Joins a glass burette to its bottle and houses the dosing valve. Datum: where the glass's upright axis (z) crosses the button's (x, positive towards the bottle).

- Neck: axis x = 43.5, 30 across; groove from z = −7.8 to 4.8, under a bead 38 across; lug 8 wide, 2 proud, facing the valve.
- Glass: 15 across, shoulder starting at z = 30; soft sleeve 16 across from z = 50 up; lowest scale ring z = 73. Comes out by hand.
- Hose: 9 across, down the axis, leaving 30 degrees from vertical, away from the bottle.
- Button: shank 19 × 10, travel 6. Spring behind it, 9.8 across, from x = 3.5 to 22.5.
- Fixed pin: 3 across, along y, at x = −6.
- Yoke on the pin: arms' inner faces y = ±12.7, from z = −8 to 6.5. Holds level under 5 N, 51 ahead of the pin; folds down by hand.
- 100 N push on the button. 5,000 a year.

Clip and catches must flex, so this is PP, moulded and parted at its plane of symmetry.

The clip's seat is 29.4 mm on the 30 mm neck. Its 27.5 mm throat faces away from the button, so a push seats it. Being 13 mm high in a 12.6 mm groove, it can't rock, and a notch takes the lug.

The socket rises to z = 64. Six ribs hold the glass at two heights: 15.5 mm on the sleeve, where a 20 mm slit lets the socket spring, and 14.9 mm at the barrel's foot. They also carry the shoulder.

Ledges stop the yoke level. The front of each side wall is slit free as a leg, 7 wide and 2.3 thick, with a catch 1 mm proud under the arm. Together they carry 5 × 51/10, or about 25 N.

The hose leaves through a guide whose bore widens from 10 to 10.8 mm, formed by a loose core pin. The pin's hole is 0.1 mm tight.

CAD program (CadQuery, mm):

```python
"""Valve body."""

import math
import cadquery as cq

DRAFT = 0.6
SLOPE = math.tan(math.radians(DRAFT))
PLAY = 0.2
NECK_D = 30
KEY_W = 8
KEY_OUT = 2
VALVE_X, VALVE_Z = -43.5, 221
BLOCK_FRONT, BLOCK_BACK, BLOCK_W, BLOCK_H, BLOCK_WALL = -18, 20, 25, 16, 2
SOCKET_D, SOCKET_TOP, SLIT_W, SLIT_END_W, SLIT_L = 24, 64, 3.5, 1.2, 20
SOCKET_BORE, SOCKET_RIBS, SOCKET_RIB_W, HOSE_HOLE = 20, 6, 1.5, 12
SOCKET_PRESS, SOCKET_LEAD, BARREL_PRESS = 0.5, 2, 0.1  # the ribs grip the sheath in the slit and the bare barrel at its foot
CLIP_D, CLIP_H, CLIP_TIP, CLIP_TIP_W = 38.5, 13, 16, 35
CLIP_THROAT, CLIP_PRESS, CLIP_WEB, WEB_WALL = 27.5, 0.6, 18, 2.5
WEB_TOP, WEB_END, POCKET_END = 6.5, 24, 22.5  # the web is hollow and stands 1.5 above the clip, to house the spring's end
LEDGE_L, LEDGE_H, LEDGE_W = 5, 3, 31
CATCH_W, CATCH_DROP = 3.5, 2.5
LEG_W, LEG_T, LEG_ROOT, LEG_SLIT = 7, 2.3, 5, 1.2
CATCH_DEPTH, CATCH_RAMP, CATCH_LEAD = 0.8, 50, 35  # ramps from upright: the yoke holds 5 N, 51 ahead of the pin
PIN_X = -6
PIN_D = 3
PIN_PRESS = 0.1
JET_ANGLE, GUIDE_Z, GUIDE_L, GUIDE_D, GUIDE_ROOT_D = 30, -7, 35, 13.6, 12.6
GUIDE_BORE = 10
HOSE_D = 9
STEM_D = 5.5
SHANK_W = 19
SHANK_H = 10
SPRING_D = 9.8
SPRING_WIRE = 1
SPIGOT_D, SPIGOT_L, SPIGOT_T, SPIGOT_LEAD = SPRING_D - 2 * SPRING_WIRE, 4, 1.4, 2  # SPIGOT_D is the spring's bore; the spigot is made 2 * PLAY slimmer
YOKE_W = 32
YOKE_TOP = 6.5
GLASS_D = 15
SHEATH_D = 16
FUNNEL_Z = 244
BARREL_Z = 251
SHEATH_Z = 271  # the sheath ends within the slit, so that the socket presses it only where it springs
# the guide's lengthwise section: x across the hose, y along it
GUIDE = cq.Plane(
    origin=(0, 0, GUIDE_Z),
    xDir=(-math.cos(math.radians(JET_ANGLE)), 0, math.sin(math.radians(JET_ANGLE))),
    normal=(0, -1, 0),
)
BOTTOM = -BLOCK_H / 2


def outline(points):
    """A closed sketch through (x, y) corners; a third number rounds that corner."""
    sketch = cq.Sketch().polygon([p[:2] for p in points + points[:1]])
    for x, y, radius in (p for p in points if len(p) == 3):
        sketch = sketch.reset().vertices(cq.selectors.NearestToPointSelector((x, y, 0))).fillet(radius)
    return sketch.reset()


def span(x0, x1, y0, y1, radius=0):
    """A rectangle between its limits."""
    corner = (radius,) if radius else ()
    return outline([(x0, y0, *corner), (x1, y0, *corner), (x1, y1, *corner), (x0, y1, *corner)])


def drafted(sketch, depth):
    """A sketch on XZ, extruded and drafted to both sides."""
    half = cq.Workplane("XZ").placeSketch(sketch).extrude(depth, taper=DRAFT)
    return half.mirror("XZ", union=True)


def clip_plane():
    """The underside of the clip, centred on the neck."""
    return cq.Workplane("XY", origin=(-VALVE_X, 0, BOTTOM))


def clip_opening():
    """The neck's seat, the notch for its lug, and the flared throat through which it snaps in."""
    seat, throat, mouth, notch = (NECK_D - CLIP_PRESS) / 2, CLIP_THROAT / 2, NECK_D / 2, (KEY_W + PLAY) / 2
    flare = (
        clip_plane()
        .polyline([(0, -throat), (seat / 2, -throat), (CLIP_TIP, -mouth), (CLIP_D, -mouth),
                   (CLIP_D, mouth), (CLIP_TIP, mouth), (seat / 2, throat), (0, throat)])
        .close()
        .extrude(CLIP_H)
    )
    lug = clip_plane().placeSketch(span(-mouth - KEY_OUT - 2 * PLAY, 0, -notch, notch, 1)).extrude(CLIP_H)
    return clip_plane().circle(seat).extrude(CLIP_H).union(flare).union(lug)


def button_pocket(length=BLOCK_BACK - BLOCK_FRONT):
    """The button's slideway, and the narrower room for the spring's end."""
    back = BLOCK_BACK - BLOCK_WALL
    widening = 2 * length * SLOPE
    slideway = (
        cq.Workplane("YZ", origin=(back - length, 0, 0))
        .rect(SHANK_W + PLAY + widening, SHANK_H + PLAY + widening)
        .extrude(length, taper=DRAFT)
    )
    room = (
        cq.Workplane("YZ", origin=(back, 0, 0))
        .rect(CLIP_WEB - 2 * WEB_WALL, SHANK_H + PLAY)
        .extrude(POCKET_END - back)
        .edges("|X")
        .fillet(1)
    )
    return slideway.union(room)


def leg_relief(length=LEG_W + LEG_SLIT):
    """The slits that free the two legs from the floor."""
    spread = (length + 1) * SLOPE
    inner, outer = BLOCK_W / 2 - LEG_T - LEG_SLIT, BLOCK_W / 2 - LEG_T
    relief = (
        cq.Workplane("YZ", origin=(BLOCK_FRONT + LEG_W + LEG_SLIT - length - 1, 0, 0))
        .placeSketch(span(inner - spread, outer + spread, BOTTOM - CATCH_DROP - 1 - spread, LEG_ROOT + spread))
        .extrude(length + 1, taper=DRAFT)
    )
    return relief.mirror("XZ", union=True)


def guide_core(length=GUIDE_L):
    """The guide's bore, which widens from the floor of the button's pocket to the mouth."""
    r = GUIDE_BORE / 2
    return (
        cq.Workplane(GUIDE)
        .polyline([(0, -r), (r, -r), (r + (length + r) * SLOPE, length), (0, length)])
        .close()
        .revolve(360, (0, 0), (0, 1))
    )


def spigot(d):
    """A cross with a pointed end, along z, on which the spring sits."""
    point = (
        cq.Workplane("XZ")
        .polyline([(0, 0), (d / 2, 0), (d / 2, SPIGOT_L - SPIGOT_LEAD), (d / 2 - SPIGOT_LEAD, SPIGOT_L), (0, SPIGOT_L)])
        .close()
        .revolve(360, (0, 0), (0, 1))
    )
    return (
        cq.Workplane("XY")
        .rect(d, SPIGOT_T)
        .extrude(SPIGOT_L)
        .union(cq.Workplane("XY").rect(SPIGOT_T, d).extrude(SPIGOT_L))
        .intersect(point)
    )


roof, mouth, seat = BLOCK_H / 2, SOCKET_BORE / 2, BARREL_Z - VALVE_Z
grip, foot, hole = (SHEATH_D - SOCKET_PRESS) / 2, (GLASS_D - BARREL_PRESS) / 2, HOSE_HOLE / 2
shoulder = (BARREL_Z - FUNNEL_Z) / (GLASS_D - STEM_D) * 2
side, catch_out = BLOCK_W / 2, PLAY + CATCH_DEPTH
ramp, lead = (1 / math.tan(math.radians(angle)) for angle in (CATCH_RAMP, CATCH_LEAD))

tip = clip_plane().placeSketch(span(0, CLIP_TIP, -CLIP_TIP_W / 2, CLIP_TIP_W / 2, 0.5)).extrude(CLIP_H)
web = (
    cq.Workplane("XY", origin=(0, 0, BOTTOM))
    .placeSketch(span(BLOCK_BACK - 1, -VALVE_X, -CLIP_WEB / 2, CLIP_WEB / 2))
    .extrude(CLIP_H)
)
clip = clip_plane().circle(CLIP_D / 2).extrude(CLIP_H).union(tip).union(web).cut(clip_opening())

# neck clip and its web, drafted to both sides
body = drafted(span(0, -VALVE_X + CLIP_D, BOTTOM, BOTTOM + CLIP_H), CLIP_D).intersect(clip)
body = body.union(drafted(span(0, WEB_END, 0, WEB_TOP, 0.6), CLIP_WEB / 2))

# housing
body = body.union(drafted(span(BLOCK_FRONT, BLOCK_BACK, BOTTOM, roof, 0.6), BLOCK_W / 2))

# ledge that stops the yoke level
ledge = YOKE_TOP - (BLOCK_W / 2 + PLAY) * SLOPE
body = body.union(
    drafted(span(BLOCK_FRONT + 0.5, BLOCK_FRONT + 0.5 + LEDGE_L, ledge, ledge + LEDGE_H, 0.4), LEDGE_W / 2)
)

# the front of each side wall is slit free as a springy leg, with a catch on which the yoke's arm rests
crest, toe = BOTTOM - CATCH_DEPTH * ramp, BOTTOM - CATCH_DROP
catch = (
    cq.Workplane("YZ", origin=(BLOCK_FRONT + 0.2, 0, 0))
    .polyline([(side - LEG_T - 0.5, BOTTOM + 1), (side, BOTTOM + 1), (side, BOTTOM + PLAY * ramp), (side + catch_out, crest),
               (side + catch_out, toe + catch_out * lead), (side, toe), (side - LEG_T - 0.5, toe)])
    .close()
    .extrude(CATCH_W)
)
body = body.union(catch).union(catch.mirror("XZ"))
slit_depth = LEG_T + LEG_SLIT / 2
leg_slit = (
    cq.Workplane("XZ", origin=(0, side + slit_depth, 0))
    .placeSketch(span(BLOCK_FRONT + LEG_W, BLOCK_FRONT + LEG_W + LEG_SLIT, -BLOCK_H, LEG_ROOT, 0.5))
    .extrude(2 * slit_depth)
)
body = body.cut(leg_slit).cut(leg_slit.mirror("XZ")).cut(leg_relief())

# hose guide
guide = (
    cq.Workplane(GUIDE)
    .placeSketch(outline([(0, -3), (GUIDE_ROOT_D / 2, -3), (GUIDE_ROOT_D / 2, 5, 20), (GUIDE_D / 2, 13, 30),
                          (GUIDE_D / 2, GUIDE_L, 0.6), (0, GUIDE_L)]))
    .revolve(360, (0, 0), (0, 1))
)
body = body.union(guide).cut(guide_core())

# socket
socket = (
    cq.Workplane("XZ")
    .placeSketch(outline([(0, roof - 1), (SOCKET_D / 2, roof - 1), (SOCKET_D / 2, SOCKET_TOP, 0.6), (0, SOCKET_TOP)]))
    .revolve(360, (0, 0), (0, 1))
)
body = body.union(socket)

# the socket's bore: its ribs hold the glass at two heights, carry it by its shoulder and lead the hose past the pin
half = SOCKET_RIB_W / 2 + (SOCKET_TOP - seat) * SLOPE
rib = (
    cq.Workplane("XZ")
    .polyline([(HOSE_D / 2 + PLAY, 0), (mouth + 0.5, 0), (mouth + 0.5, SOCKET_TOP), (grip + 1, SOCKET_TOP),
               (grip, SOCKET_TOP - SOCKET_LEAD), (grip, SHEATH_Z - VALVE_Z - 2), (foot, seat - BARREL_PRESS / 2 * shoulder),
               (hole, seat - (GLASS_D / 2 - hole) * shoulder)])
    .close()
    .revolve(360, (0, 0), (0, 1))
    .intersect(cq.Workplane("XY").placeSketch(span(0, SOCKET_D, -half, half)).extrude(SOCKET_TOP, taper=DRAFT))
)
bore = (
    cq.Workplane("XZ")
    .polyline([(0, 0), (hole, 0), (hole, roof), (mouth - (SOCKET_TOP - roof) * SLOPE, roof), (mouth, SOCKET_TOP), (0, SOCKET_TOP)])
    .close()
    .revolve(360, (0, 0), (0, 1))
)
body = body.cut(bore)
for i in range(SOCKET_RIBS):
    body = body.union(rib.rotate((0, 0, 0), (0, 0, 1), i * 360 / SOCKET_RIBS))
slit = (
    cq.Workplane("XZ", origin=(0, SOCKET_D, SOCKET_TOP))
    .placeSketch(outline([(-SLIT_W / 2, 0), (-SLIT_END_W / 2, -SLIT_L, 0.5), (SLIT_END_W / 2, -SLIT_L, 0.5), (SLIT_W / 2, 0)]))
    .extrude(2 * SOCKET_D)
)
body = body.cut(slit)

# the button's pocket, with the spring's spigot and the pin's hole
body = body.cut(button_pocket())
body = body.union(spigot(SPIGOT_D - 2 * PLAY).rotate((0, 0, 0), (0, 1, 0), -90).translate((POCKET_END, 0, 0)))
pin = cq.Workplane("XZ", origin=(PIN_X, YOKE_W / 2, 0)).circle((PIN_D - PIN_PRESS) / 2).extrude(YOKE_W)
body = body.cut(pin)

result = body
```
